The steel sheet covers of a mobile robot need small brackets on their inside, so that no fixing shows. Each bracket joins a cover's inner face to a horizontal plate or skirt at a right angle to it, where one M4 screw sits 17 mm in from that face. Some places need a 7 mm square nut on the bracket, others a 7 mm screw head. A bracket carries up to 10 N of hanging weight, besides knocks, and works indoors in oil mist. We need 6,200 a year.

The job is a right angle with one hole, thousands of times a year, so one shape should serve every cover. I cut it from 2 mm DC01 sheet and bend it once, with 2 mm inside radius. Mild steel welds to a steel cover and is coated with it.

The upright leg is 14 mm high and 14 mm wide, which gives the weld its length. The foot reaches 23 mm. Its 4.5 mm hole lies 17 mm from the back of the upright, so 3.75 mm of metal remains beyond it. The bend ends 4 mm from the back, well clear of the nut or screw head.

At 10 N the bend sees 10 x 17 = 170 N mm. The section is 14 x 2²/6 = 9.3 mm³, so the stress is 18 MPa. The thickness is there for welding and knocks.

The part in OpenSCAD (millimetres):

```openscad
// Tab.

$fn = 96;

TAB_CLEARANCE = 4.5;  // M4, ISO 273 medium

// welded inside the covers
TAB_T = 2;
TAB_W = 14;
TAB_H = 14;
TAB_REACH = 23;
TAB_HOLE = 17;

eps = 0.01;

function arc(centre, r, from, to, steps = $fn / 4) =
    [for (i = [0:steps])
        let (a = from + (to - from) * i / steps)
        centre + r * [cos(a), sin(a)]];

// A bent angle: its upright leg stands on x = 0, the other lies on y = 0.
module angle_profile(height, reach, t) {
    r = 2 * t;  // outer bend radius
    polygon(concat(
        [[0, height]],
        arc([r, r], r, 180, 270),
        [[reach, 0], [reach, t]],
        arc([r, r], r - t, 270, 180),
        [[t, height]]
    ));
}

difference() {
    linear_extrude(height = TAB_W, center = true)
        angle_profile(TAB_H, TAB_REACH, TAB_T);

    translate([TAB_HOLE, -eps, 0])
        rotate([-90, 0, 0])
            cylinder(d = TAB_CLEARANCE, h = TAB_T + 2 * eps);
}
```
